On a robot's wrist, a loose plastic ring covers the gap through which the coupling screws are tightened. Something has to keep that ring from sliding back and close the slit behind it.

- It sits on a land 72 mm in diameter, in a space 4 mm wide between the plastic ring and a shoulder. Both are 76 mm across.
- It may stand at most 1 mm above them.
- A fitter must be able to move it aside by hand and put it back, with no tool and no fastener.
- It turns with the land and carries no load.
- Dust, splashes and traces of grease.
- 3000 a year.

Something that holds itself and rolls off by hand has to be elastic, so this is a rubber band. NBR stands the grease.

Its bore is 71 mm, 1 mm under the land. Fitting it stretches the rubber by 1.4%, which holds it lightly and closes the slit, while a finger can still lift it. It is 4 mm wide and fills its space, so the plastic ring can't move back.

Unstretched it is 76 mm outside. On the land it grows with the stretch and stands about 0.5 mm above its neighbours, within the limit, and that edge gives the fingernail a hold.

The section is a plain rectangle. It is cut from extruded tube, so it needs no mould, and a change of width costs nothing.

CAD program (build123d, mm):

```python
"""Wrist band."""

from build123d import *

class Sizes:
    def __init__(self, **sizes):
        vars(self).update(sizes)


PITCH = {2: 0.4, 2.5: 0.45, 3: 0.5, 4: 0.7, 5: 0.8, 6: 1, 8: 1.25, 10: 1.5}


def coupling(**given):
    c = Sizes(**given)
    c.step = 360 / c.count
    c.phase = 0.3 * c.step
    c.spigot = c.disc + c.gap
    c.cover = c.spigot + RING_LAP + BAND_WIDTH
    c.thread = c.length - c.disc + 2 * PITCH[c.m]
    c.hub = c.pcd - c.key - 1.5
    return c


RING_LAP, BAND_WIDTH, BAND_GRIP = 1.5, 4, 1
SMALL = coupling(name="Wrist", d=76, pilot=72, disc=5, gap=4, pcd=62, m=3, length=10, count=10, key=7, twist=11, lock=2.5)


def section(points):
    """Half section of a round piece, from (radius, z) corners."""
    with BuildSketch(Plane.XZ) as sketch:
        Polygon(*points, align=None)
    return sketch.sketch


def turned(points):
    with BuildPart() as part:
        revolve(section(points), Axis.Z)
    return part.part


def ring(inside, outside, z0, z1):
    return [(inside / 2, z0), (outside / 2, z0), (outside / 2, z1), (inside / 2, z1)]


c = SMALL

result = turned(ring(c.pilot - BAND_GRIP, c.d, c.cover - BAND_WIDTH, c.cover))
```
